Where a servo's lead leaves its case, dust must stay out and the wires must not chafe on the plastic. The lead is three round cores of 1.2 mm, side by side at 1.25 mm pitch. The opening is a notch in a 1.1 mm end wall, 5.4 mm wide and 3.2 mm deep with 0.5 mm corners, closed by the straight edge of a second shell. Inside, two ribs stand 0.8 mm behind the wall, and screw posts leave 6.3 mm between them. Nothing but the lead may stand out beyond the wall, because the case slides through a close cut-out.

The second shell can do the sealing if the part is too tall for its notch. I make the body 3.6 mm high where 3.2 mm is free, so closing the case squeezes it by 11 %. That needs rubber; NBR also stands the gear grease.

The body is 0.8 mm thick, so its outer face lies 0.35 mm inside the wall's, but only until the case is closed. Rubber keeps its volume and has no room sideways in the notch, so the squeeze makes the face bulge out. It does so most at the cores, where 2.6 mm of rubber has to fit into 2.0 mm and can grow 1.3 times as thick. A body of 1.15 mm, flush with the wall while free, would grow to 1.5 mm there and stand out by 0.4 mm at worst with the lead pulled. At 0.8 mm it grows to 1.04 mm, which keeps the bulge inside the 1.1 mm wall. A flange 0.7 mm thick sits between wall and ribs, and stops the grommet from being pulled out or pushed in. It is 6.2 mm wide, which just passes between the posts.

One flat slot, 3.7 x 1.0 mm, takes all three cores. It is 0.2 mm lower than they are thick, so the rubber grips them. Three separate holes with the same grip would leave webs of only 0.25 mm at that pitch. The part is pressed in a closed mould, with a side core for the slot.

The model, in CadQuery:

```python
"""Grommet. Drawn free: the second shell squeezes it in the notch. Origin in the wall's outer face, which looks to +y."""

import cadquery as cq

WALL = 1.1
EDGE_R = 0.5
END_PLAY = 0.05
CORE_D = 1.2
CORE_PITCH = 1.25
GROMMET_W, GROMMET_H, GROMMET_RIM, GROMMET_FLANGE_T = 5.4, 3.2, 0.4, 0.7
GROMMET_SQUEEZE = 0.4
GROMMET_BODY_T = 0.8  # squeezed, it grows to 1.04 at most, and stays inside the wall
CORE_SQUEEZE = 0.2


def grommet_passage():
    """The way of the three cores through the grommet, which grips them."""
    return (
        cq.Workplane("XZ")
        .slot2D(2 * CORE_PITCH + CORE_D, CORE_D - CORE_SQUEEZE)
        .extrude(2 * WALL, both=True)
    )


height = GROMMET_H + GROMMET_SQUEEZE
body = (
    cq.Workplane("XZ")
    .workplane(offset=WALL + END_PLAY - GROMMET_BODY_T)
    .rect(GROMMET_W, height)
    .extrude(GROMMET_BODY_T)
    .edges("|Y")
    .fillet(EDGE_R)
)
flange = (
    cq.Workplane("XZ")
    .workplane(offset=WALL + END_PLAY)
    .rect(GROMMET_W + 2 * GROMMET_RIM, height + 2 * GROMMET_RIM)
    .extrude(GROMMET_FLANGE_T)
    .edges("|Y")
    .fillet(EDGE_R + GROMMET_RIM)
)

result = body.union(flange).cut(grommet_passage())
```
